- Sliding contact at the foot of a 200 A fuse holder. Two share the current, one on each side.
- Datum: the holder's trunnion axis, closed; sideways from the middle of the hinge.
- Seat: a flat brass pad facing down, 32.4 mm above the axis and 23 to 42 mm behind it. Two 3 mm rivets stand 34.5 mm behind, 22 and 31 mm sideways.
- Cam on the holder: its crest is 13 mm behind the axis and 9 to 10 mm above it, and rubs at each closing. Contact force should be about 95 N, to be tested, with help from a steel spring behind.
- Sideways room: 16 mm, where a ferrule lifts out, to 36 mm, where the hinge's cheek begins.
- At the far end of the holder's swing, the cam stands 14 to 15 mm behind the axis, from 10 to 14 mm below it.
- Rain and sleet, thirty years.
- Yearly need: 80,000.

The strip must be both spring and conductor. Age-hardened CuCr1Zr does both, where soft copper would take a set. It is stamped and bent from 1.6 mm strip, then silvered, because the cam rubs it and an oxide film would heat the joint.

At 18 mm wide it leaves 1.5 mm beside the ferrule and 0.5 mm at the cheek. Each strip carries 100 A on 18 × 1.6 = 28.8 mm², or 3.5 A/mm².

A flange with two 3.1 mm holes lies under the pad. From it a leg drops in front, and its face stands 13 mm behind the axis when the cam is home. Unloaded, the leg stands 1 mm further forward, and pressing it back gives the contact force.

Below the cam's crest the strip slopes back to about 28 mm behind the axis. A straight leg of that depth would be struck by the cam at the far end of the holder's swing. The inside bend radius is 5.7 mm, over three thicknesses, so the hard strip does not crack.

The part in OpenSCAD (millimetres):

```openscad
// Contact strip, drawn as the cam presses it.
// The origin is on the trunnion axis, with x to the rear and z up; sideways it is
// the middle of the strip, which stands 26.5 mm from the middle of the hinge.

$fn = 96;

LOWER_INSERT_Z = 19.5;
PALM_T = 7.5;
TRUNNION_Z = -25;
ROOF_T = 4;
HINGE_TOP = LOWER_INSERT_Z - PALM_T - TRUNNION_Z;
ROOF_Z = HINGE_TOP - ROOF_T;
CAM_X = 13;
STRIP_T = 1.6;
STRIP_R = 5.7;
STRIP_CORNER = 1;
STRIP_W = 18;
STRIP_END = 43;
RIVET_X = 34.5;
RIVET_YS = [-4.5, 4.5];
RIVET_HOLE = 3.1;
PAD_Z = ROOF_Z - 0.6;
STRIP_PATH = [
    [STRIP_END, PAD_Z - STRIP_T / 2],
    [CAM_X + STRIP_T / 2, PAD_Z - STRIP_T / 2],
    [CAM_X + STRIP_T / 2, 5.5],
    [29.2, -7.4],
    [27.7, -14]
];
eps = 0.01;

function unit(v) = v / norm(v);
function heading(a, b) = atan2(b.y - a.y, b.x - a.x);
function left(angle) = [-sin(angle), cos(angle)];

// The bend at b, on a line that runs at a distance side to the left of the path.
function bend(a, b, c, radius, side) =
    let (
        u = unit(b - a),
        v = unit(c - b),
        turn = atan2(cross(u, v), u * v),
        centre = b + unit(v - u) * radius / cos(turn / 2),
        steps = ceil($fn * abs(turn) / 360)
    )
    [for (i = [0 : steps])
        centre + (side - sign(turn) * radius) * left(heading(a, b) + turn * i / steps)];

// One edge of the strip, from the first end of the path to the last.
function edge_line(path, radius, side) =
    let (n = len(path) - 1)
    concat(
        [path[0] + side * left(heading(path[0], path[1]))],
        [for (i = [1 : n - 1])
            each bend(path[i - 1], path[i], path[i + 1], radius, side)],
        [path[n] + side * left(heading(path[n - 1], path[n]))]
    );

// The edge view of a strip that is bent along its middle line.
module band(path, thickness, radius) {
    right_side = edge_line(path, radius + thickness / 2, -thickness / 2);
    left_side = edge_line(path, radius + thickness / 2, thickness / 2);
    polygon(concat(
        right_side,
        [for (i = [len(left_side) - 1 : -1 : 0]) left_side[i]]
    ));
}

// Cuts the two corners at the end of a strip that comes from the point before.
module end_corners(before, end, thickness, width, corner) {
    translate([end.x, 0, end.y])
        rotate([0, -heading(before, end), 0])
            linear_extrude(thickness + 2 * eps, center = true)
                for (m = [0, 1])
                    mirror([0, m])
                        translate([-corner, width / 2 - corner])
                            difference() {
                                square(corner + eps);
                                circle(corner);
                            }
}

// A bent strip whose four corners are rounded.
module bent_strip(path, thickness, radius, width, corner) {
    n = len(path) - 1;
    difference() {
        rotate([90, 0, 0])
            linear_extrude(width, center = true)
                band(path, thickness, radius);
        end_corners(path[1], path[0], thickness, width, corner);
        end_corners(path[n - 1], path[n], thickness, width, corner);
    }
}

difference() {
    bent_strip(STRIP_PATH, STRIP_T, STRIP_R, STRIP_W, STRIP_CORNER);
    for (y = RIVET_YS)
        translate([RIVET_X, y, PAD_Z - STRIP_T - eps])
            cylinder(h = STRIP_T + 2 * eps, r = RIVET_HOLE / 2);
}
```
